Two battery packs, 4.75 kg each, stand on a robot's steel base plate. This part keeps their ends from sliding sideways.
- Take the foot of a pack's end face as datum. The face is flat and upright, and its plug starts 122 mm up.
- The base has two M4 threads, 14.5 mm out from that face and 30 mm apart.
- The base begins to fold upward 30 mm out. Along the face, an axle clamp stands 32 mm from the middle of the threads.
- At one end of the packs the part must reach at least 20 mm onto both; they meet opposite the middle of the threads.
- Worst load: both packs at 2 g in a van, 190 N.
- Packs are slid along it when they are changed, with 0.5 mm of play at each end.
- Two per robot: 4,000 a year.

An angle is enough: a foot on the base and an upright face 0.5 mm from the packs. It is 2 mm steel, laser cut and bent once, with no tool to pay for.

It is 50 mm long, so it reaches 25 mm onto each pack and keeps 7 mm from the axle clamp. The face is 22 mm high, far below the plug. The foot points away from the packs and is 22 mm long, so its toe lies beyond the screws and resists tipping.

If a pack leans on the upper edge, the 190 N act 21 mm above the foot's middle: 4.0 N m. At the two 4.5 mm holes 41 mm of width remain: 41 x 2² / 6 = 27 mm³, so 146 MPa. DC01 yields at 140 MPa or more, so the foot may just begin to give; that is to be tested.

The face's upper corners are rounded by 3 mm. Tumbling takes the burrs off before zinc plating, so a pack slides past without being scratched.

CAD program (OpenSCAD, mm):

```openscad
// Battery stop. The origin is the foot of its upright face, midway along and 0.5 mm out from the packs' ends; x points away from them.

$fn = 96;
eps = 0.01;

SHEET = 2;
M4_FREE = 4.5;

// an angle at each side: foot, half its length, height
foot = 22;
half = 25;
height = 22;
BATTERY_STOP_HOLES = [[14, 15], [14, -15]];
corner = 3;  // upper corners of the upright

function arc(centre, r, from, to, steps = $fn / 4) =
    [for (i = [0:steps]) let (a = from + (to - from) * i / steps)
        centre + r * [cos(a), sin(a)]];

// The bent sheet in x, z; the inner radius is one thickness.
module angle_profile() {
    centre = [2 * SHEET, 2 * SHEET];
    polygon(concat(
        [[foot, 0], [foot, SHEET]],
        arc(centre, SHEET, 270, 180),
        [[SHEET, height + eps], [0, height + eps]],
        arc(centre, 2 * SHEET, 180, 270)
    ));
}

// The stop seen from the front, in y, z.
module front_outline() {
    hull() {
        translate([-half, -eps])
            square([2 * half, 2 * SHEET]);
        for (s = [1, -1])
            translate([s * (half - corner), height - corner])
                circle(r = corner);
    }
}

difference() {
    intersection() {
        rotate([90, 0, 0])
            linear_extrude(2 * (half + eps), center = true)
                angle_profile();
        translate([-eps, 0, 0])
            rotate([90, 0, 90])
                linear_extrude(foot + 2 * eps)
                    front_outline();
    }
    for (p = BATTERY_STOP_HOLES)
        translate([p[0], p[1], -eps])
            cylinder(d = M4_FREE, h = SHEET + 2 * eps);
}
```
